We need 150 a year of a member that ties the tops of the two right-hand legs of a laboratory table and carries its air hoses. The legs are 100 mm wide steel tubes with facing sides 800 mm apart, and the member's top must be flush with their ends. When the table is pushed, this end of the frame takes 200 N along the member; a parallel one runs 312 mm lower. Measured from mid-length toward the rear and from the centreline, M3 screws hold hose clips on top at 0 and +220 mm, both 10 mm inward, and a tee at -191 and -209 mm, both 9 mm outward. One more clip hangs underneath at -330 mm on the centreline. The finished frame passes through a hot oven.

Strength hardly matters here. Racking puts 200 x 312/4 = 15.6 N·m into each upper corner of the frame end, and a 50 mm square tube with 3 mm walls has a section modulus of 7,790 mm³, so the stress is about 2 MPa. I choose that section for stiffness, for its flat faces and for a wall that can be welded and tapped.

The tube is S235, sawn square to 800 mm so that it butts against the legs. Five M3 holes go straight into the wall, where 3 mm gives six threads; no nuts or welded bosses are needed. They all lie on flat faces, inside the 6 mm corner radii.

Both ends are closed by the legs once welded, so a 4 mm hole under mid-length lets the hot air out in the oven.

The model, in CadQuery:

```python
"""Right rail."""

import cadquery as cq

LEG_Y = 450
LEG = 100
RAIL = 50
RAIL_R = 6
RAIL_WALL, VENT_D = 3, 4
END_RAIL_L = 2 * LEG_Y - LEG
TEE_HOLE = 9
CLIP_REACH = 10
RAIL_THREAD = 3
LOOP_Y = -340
RIGHT_TEE_Y = -200
END_CLIP_PITCH = 220

length = END_RAIL_L
height = RAIL
clips = [(k * END_CLIP_PITCH, CLIP_REACH) for k in (0, 1)]
tees = [(RIGHT_TEE_Y - s * TEE_HOLE, -TEE_HOLE) for s in (-1, 1)]

bore = (
    cq.Workplane("XY")
    .box(length, RAIL - 2 * RAIL_WALL, height - 2 * RAIL_WALL)
    .edges("|X")
    .fillet(RAIL_R - RAIL_WALL)
)
tube = cq.Workplane("XY").box(length, RAIL, height).edges("|X").fillet(RAIL_R).cut(bore)

top_threads = (
    cq.Workplane("XY", origin=(0, 0, height / 2))
    .pushPoints(clips + tees)
    .circle(RAIL_THREAD / 2)
    .extrude(-RAIL_WALL)
)
bottom = cq.Workplane("XY", origin=(0, 0, -height / 2))
loop_thread = bottom.center(LOOP_Y + CLIP_REACH, 0).circle(RAIL_THREAD / 2).extrude(RAIL_WALL)
vent = (
    cq.Workplane("XY", origin=(0, 0, -height / 2))
    .circle(VENT_D / 2)
    .extrude(RAIL_WALL)
)

result = tube.cut(top_threads).cut(loop_thread).cut(vent)
```
